The motor box of a robot's base is open on top for assembly and for changing a battery. Close it. The closure keeps fingers and dropped screws away from a belt and from 200 V wiring, carries no load and is seen by the customer. If it is of metal, it must be earthed through the base.

The rim is flat and machined. Datum: the centre of its six M4 threads, which lie at x -71, 0 and 71 and at y ±66. The opening reaches from x -67 to 72 and to y ±61. The rim ends at x -85 and at y ±73, and in front at x 80, where the casting steps up by as much as 4 mm. In front, two round seats of Ø17 at (89, ±56) must stay free for accessories, and a column of radius 92 rises round x 175.

It will be taken off every few years. Indoor use; 600 a year.

With a flat rim and no load, a flat sheet is enough: 1.52 mm steel, laser cut, tumbled to take off the sharp edges, and painted.

The lid is 160 by 142 mm with 6 mm corners. At the sides it overlaps the opening by 10 mm and stays about 2 mm inside the rim, so no edge stands out to catch a sleeve. In front it ends at x = 79. That is 1 mm short of the casting's step, 1.5 mm short of the accessory seats and 4 mm short of the column.

Six 4.5 mm holes fit the M4 threads with some play. Three screws on each long side hold the thin sheet down along the belt, so it needs no folded edge or stiffening bead.

With plain screws the lid would have no sure earth, for paint lies between it and its screws and rim. So a serrated M4 lock washer, DIN 6798 A, goes under the head of one screw. Its teeth cut through the paint, and the screw joins the lid to the base. Whenever the lid has been off, the washer must go back under its screw.

The model, in CadQuery:

```python
"""Base lid. The origin is on the column's axis, so the brief's datum lies at x = -175; the underside is at z = 0."""

import cadquery as cq

SHEET = 1.52
CLEAR = {3: 3.4, 4: 4.5, 5: 5.5, 6: 6.6, 8: 9}
LID = (-256, -96, 71)
LID_SCREWS = [(x, y) for x in (-246, -175, -104) for y in (-66, 66)]  # a serrated lock washer under one head earths the painted lid

x0, x1, half = LID

result = (
    cq.Workplane("XY")
    .center((x0 + x1) / 2, 0)
    .rect(x1 - x0, 2 * half)
    .extrude(SHEET)
    .edges("|Z")
    .fillet(6)
    .cut(cq.Workplane("XY").pushPoints(LID_SCREWS).circle(CLEAR[4] / 2).extrude(SHEET))
)
```
